Design the seal between a drone's electronics housing and its screwed-on plastic cover, to keep out wash water and spray (IP65) and to survive repeated opening. It lies in a groove 1.9 mm wide and 2.2 mm deep (measured plumb, on the slope too), under a flat land, and eight M3 screws pull the cover down until it meets the rim. The groove runs 1.2 mm inside a seven-cornered outline: from the middle of the rear edge, corners lie 168 mm to each side at 0 and 108 mm forward, 116 mm to each side at 224, and on the centreline at 257. It is level to 108 mm forward, then climbs at 24.5°. Yearly need: 3,000.

Eight small screws in a plastic cover cannot squeeze a stiff gasket, so the section is slim and soft: silicone, 1.25 mm wide and 2.7 mm high, measured plumb like the groove. It stands 0.5 mm out of the groove and is squeezed by 18% when the cover meets the rim. Its 3.4 mm² fills about 81% of the groove's 4.2 mm², which leaves the rubber somewhere to go.

The path turns seven corners and bends upward at the knee. Straight cord would need a joint and would pull out of the corners, so the seal is pressed as a closed ring in its final shape. The mould parts along the same level-and-slope line as the rim. The ring then drops into the groove and stays there while the cover is placed.

The part in FreeCAD (millimetres):

```python
"""Front seal. Forward is -y, and the middle of the rim's rear edge lies at (0, -104, 623)."""

import math
import FreeCAD as App
import Part
from FreeCAD import Vector

GROOVE_DEPTH = 2.2
SEAL_IN, SEAL_H = (1.55, 2.8), 2.7  # squeezed by 18%
FRONT_HALF, FRONT_BACK, KNEE_Y, FRONT_RIM, RIM_SLOPE = 168, -104, -212, 623, 24.5
FRONT_PLAN = [(0, -361), (116, -328), (FRONT_HALF, KNEE_Y), (FRONT_HALF, FRONT_BACK)]


def tan(degrees):
    return math.tan(math.radians(degrees))


def outward_of(a, b):
    return Vector(b[1] - a[1], a[0] - b[0], 0).normalize()


def mirrored(points):
    """A half outline, or a list of places, completed across x = 0."""
    return [*points, *((-p[0], *p[1:]) for p in reversed(points) if p[0])]


def grown(points, by):
    """An anticlockwise outline moved outward, with mitred corners."""
    out = []
    for before, point, after in zip([points[-1], *points[:-1]], points, [*points[1:], points[0]]):
        a, b = outward_of(before, point), outward_of(point, after)
        shift = (a + b) * (by / (1 + a.dot(b)))
        out.append((point[0] + shift.x, point[1] + shift.y))
    return out


def prism(points, z0, z1):
    """An upright prism on an outline, from z0 to z1."""
    corners = [Vector(x, y, z0) for x, y in points]
    return Part.Face(Part.makePolygon(corners + corners[:1])).extrude(Vector(0, 0, z1 - z0))


def ring(points, inside, z0, z1):
    return prism(grown(points, -inside[0]), z0, z1).cut(prism(grown(points, -inside[1]), z0, z1))


def rim_line(lift=0.0):
    """The rim seen from the side, from behind the part to in front of it."""
    z = FRONT_RIM + lift
    return [Vector(-200, y, z + max(0, KNEE_Y - y) * tan(RIM_SLOPE)) for y in (0, KNEE_Y, -400)]


side = rim_line(-GROOVE_DEPTH) + rim_line(SEAL_H - GROOVE_DEPTH)[::-1]
band = Part.Face(Part.makePolygon(side + side[:1])).extrude(Vector(400, 0, 0))

seal = ring(mirrored(FRONT_PLAN), SEAL_IN, FRONT_RIM - 5, 720).common(band)

result = seal
Part.show(result)
```
